Design the part that clamps a piezoelectric motor and turns its lengthwise stroke into larger crosswise travel. Measured from the motor's centre, with X along it, the motor is 10.614 mm long when free and 1.2 mm square; it strokes 9.5 µm free or pushes 50 N blocked, needs 20 N of preload (14 µm of interference) and slides in along +Y. Its end faces are 1.1 mm square, each with a bevelled point reaching Y = 0.95 whose flanks follow Y + |Z| = 1.1. Voltage must drive two faces, square to Z, 52 µm apart with 4.4 N at a stop. Each takes an M1.6 screw on the Z axis, 1.5 mm deep, through a wide flat plate. They see 5 N push, 2 N pull, 1 N across or a 20 N pinch, in dry air. Room is 18 × 4.5 × 6 mm, with the motor's two 0.25 mm leads alongside. The shop has no wire erosion; 300 are needed yearly.

Play would swallow a stroke this small, so everything is one piece that bends: two end blocks, two pads, four arms and eight leaves. An arm's hinges lie about 4 mm apart and 0.5 mm offset, for a ratio near 8. The arms slope inward, so spreading the ends pushes the pads out.

The leaves are 0.15 mm thick and the arms at least 1 mm over their backs, which keeps the bending in the leaves. That calls for 420 stainless, hardened. The window is milled and broached from a stiff block, hence 0.2 mm radii at its leaf roots; pads and leaf backs are ground after hardening.

The seats are 10.6 mm apart, 14 µm less than the free motor. A 10° ramp at each near edge guides it in, and two lugs on each seat from Y = 0.8, 0.6 mm apart, catch the point's flanks and centre it. The pads are 1.65 mm thick for the screws; the arms lie 0.2 mm lower, clear of the plate.

The part in build123d (millimetres):

```python
"""Frame. Two end blocks, two centre blocks, four arms and eight leaf hinges in one piece."""

import math
from build123d import *

LENGTH, WIDTH, HEIGHT = 16.0, 3.0, 5.0
END_X, END_Z = LENGTH / 2, 1.9                    # end block
PAD_X, PAD_Z, PAD_IN_Z = 1.9, HEIGHT / 2, 0.85    # centre block: half length, mounting face, inner face
ARM_Z = 2.3                                       # back of an arm, 0.2 clear of the host
ARM_BACK_X = (3.5, 5.4)
ARM_BELLY = ((2.9, 1.1), (5.3, 1.2))              # its face toward the stack
HINGE_T = 0.15                                    # all eight leaves, ground within 0.01 for a stroke of 48 to 55 um
NOTCH_X, NOTCH_Z = 2.8, 1.4                       # floor of the notch over an inner hinge
BEVEL_X = 6.05                                    # where an arm runs out into its outer hinge
SLOT_X, SLOT_TIP_X = 6.0, 7.1                     # slot under an outer hinge; its tip before rounding
NOSE = (6.3, 1.1)                                 # knee of the end block's nose
SEAT_X, SEAT_Z = 5.3, 0.6                         # the seat on that nose, and its half height
RAMP_L, RAMP_ANGLE = 0.4, 10                      # lead-in at each seat's near edge
LUG_H, LUG_Z = 0.25, 0.3                          # two lugs at each seat's far end: their height, half their gap
LAND_H = 0.05                                     # the floor between them stays so far above the ground seat
ROOT_R = 0.2
NOTCH_R = 0.25                                    # drilled root beside a centre block
BLEND_R = 0.6                                     # foot of each bevel, for a ball mill
THREAD_D = 1.6
MOUTH_D = 1.7
STACK_W = 1.1
LUG_Y = STACK_W - LUG_Z                           # where its flanks meet the lugs, the stack is centred in Y and Z
OUTSIDE = [(PAD_X, PAD_Z, 0), (PAD_X, NOTCH_Z, NOTCH_R), (NOTCH_X, NOTCH_Z, BLEND_R), (ARM_BACK_X[0], ARM_Z, 0),
           (ARM_BACK_X[1], ARM_Z, 0), (BEVEL_X, END_Z, BLEND_R), (END_X, END_Z, 0)]
WINDOW = [(PAD_X, PAD_IN_Z, 0), (PAD_X, NOTCH_Z - HINGE_T, ROOT_R), (NOTCH_X, NOTCH_Z - HINGE_T, ROOT_R),
          (*ARM_BELLY[0], 0), (*ARM_BELLY[1], 0), (SLOT_X, END_Z - HINGE_T, ROOT_R),
          (SLOT_TIP_X, END_Z - HINGE_T, ROOT_R), (*NOSE, 0), (SEAT_X, SEAT_Z, 0)]


def all_round(quarter):
    """A quarter's corners mirrored into a closed outline, clockwise."""
    half = quarter + [(x, -z, r) for x, z, r in reversed(quarter)]
    return half + [(-x, z, r) for x, z, r in reversed(half)]


def profile(quarter):
    """The face inside that outline, with its corners rounded."""
    corners = all_round(quarter)
    with BuildSketch() as sketch:
        Polygon(*[(x, z) for x, z, _ in reversed(corners)], align=None)
        for x, z, radius in corners:
            if radius:
                fillet(sketch.vertices().sort_by_distance((x, z, 0))[0], radius)
    return sketch.sketch


outside, window = profile(OUTSIDE), profile(WINDOW)
ramp_x, near = SEAT_X + RAMP_L * math.tan(math.radians(RAMP_ANGLE)), -WIDTH / 2
with BuildPart() as frame:
    with BuildSketch(Plane.XZ):
        add(outside)
        add(window, mode=Mode.SUBTRACT)
    extrude(amount=WIDTH / 2, both=True)
    with BuildSketch(Plane.XZ.offset(-WIDTH / 2)):   # the lugs and the floor between them
        Rectangle(2 * SEAT_X, 2 * SEAT_Z)
        Rectangle(2 * (SEAT_X - LUG_H), 2 * SEAT_Z, mode=Mode.SUBTRACT)
        Rectangle(2 * (SEAT_X - LAND_H), 2 * LUG_Z, mode=Mode.SUBTRACT)
    extrude(amount=WIDTH / 2 - LUG_Y)
    with BuildSketch():   # the lead-in
        Polygon((-ramp_x, near), (ramp_x, near), (SEAT_X, near + RAMP_L), (-SEAT_X, near + RAMP_L), align=None)
    extrude(amount=PAD_IN_Z, both=True, mode=Mode.SUBTRACT)
    with Locations(Plane.XY.offset(PAD_Z), Plane.YX.offset(PAD_Z)):
        CounterSinkHole(THREAD_D / 2, MOUTH_D / 2, depth=PAD_Z, counter_sink_angle=90)

result = frame.part
```
